Needed: one bracket a year to hold two whip aerials on top of a rover's mast.

It lies on a flat round cap, 32 mm across, with two M3 threads 7 mm either side of the axis. Each aerial screws onto an SMA bulkhead adapter, which needs a 6.5 mm hole. Below the bracket each adapter has a nut, 8 mm across flats, and then a cable plug, so both must hang outside the cap. Keep the aerials at least 35 mm apart.

The adapters' bodies have to be earthed to the mast through your part. The longer aerial is 330 mm and 18 g, and driving shakes it at up to 3 g. It sits at the top of the mast, so keep it light. People will handle it while screwing the aerials on.

Everything here is a question of where the two holes go. A nut 8 mm across flats is 4.6 mm from centre to corner, and the cap's radius is 16 mm, so each hole must be more than 20.6 mm from the axis. I place them at 21.0 and 21.6 mm, on different sides. That leaves 0.4 mm at the tighter nut and puts the aerials 38 mm apart.

The outline just wraps the two adapters and the two 3.4 mm screw holes, with corners of 5 mm radius.

It is milled from 2 mm aluminium 6061-T6 sheet and left bare, because a coating would break the earth path. Tumbling takes off the sharp edges. The long aerial at 3 g bends it with 0.09 N m, or about 6 MPa where the plate leaves the cap.

The model, in build123d:

```python
"""Aerial plate. Holds two SMA adapters outside the mast, and earths their screens to it."""

import math
from build123d import *

CORNER = 3.5  # inside corners of routed plates
CLEAR = {3: 3.4, 4: 4.5, 5: 5.5, 6: 6.6}
WHIPS = [((-19, -9), 280), ((5, 21), 330)]  # place on the aerial plate, length
AERIAL_T, AERIAL_SCREWS = 2, [(0, -7), (0, 7)]
Z = Vector(0, 0, 1)


def outline(corners, radius=CORNER):
    """A face through corners (x, y) or (x, y, radius), rounded."""
    points = [Vector(*c[:2]) for c in corners]
    arcs = []
    for k, (corner, p) in enumerate(zip(corners, points)):
        r = corner[2] if len(corner) > 2 else radius
        a, b = (points[k - 1] - p).normalized(), (points[(k + 1) % len(points)] - p).normalized()
        half = math.radians(a.get_angle(b)) / 2
        arcs.append((p + a * r / math.tan(half), p + (a + b).normalized() * (r / math.sin(half) - r), p + b * r / math.tan(half)))
    edges = []
    for arc, following in zip(arcs, arcs[1:] + arcs[:1]):
        if (arc[0] - arc[2]).length > 1e-6:
            edges.append(Edge.make_three_point_arc(*arc))
        if (arc[2] - following[0]).length > 1e-6:
            edges.append(Edge.make_line(arc[2], following[0]))
    return Face(Wire(edges))


def plate(corners, thickness, radius=CORNER, z=0, mode=Mode.ADD):
    extrude(Pos(0, 0, z) * outline(corners, radius), thickness, dir=Z, mode=mode)


def holes(d, points):
    with Locations(*points):
        Hole(d / 2)


with BuildPart() as bracket:
    plate([(-26, -17), (13, -10), (13, 28), (-1, 28), (-26, -4)], AERIAL_T, 5)
    holes(CLEAR[3], AERIAL_SCREWS)
    holes(6.5, [at for at, _ in WHIPS])

result = bracket.part
```
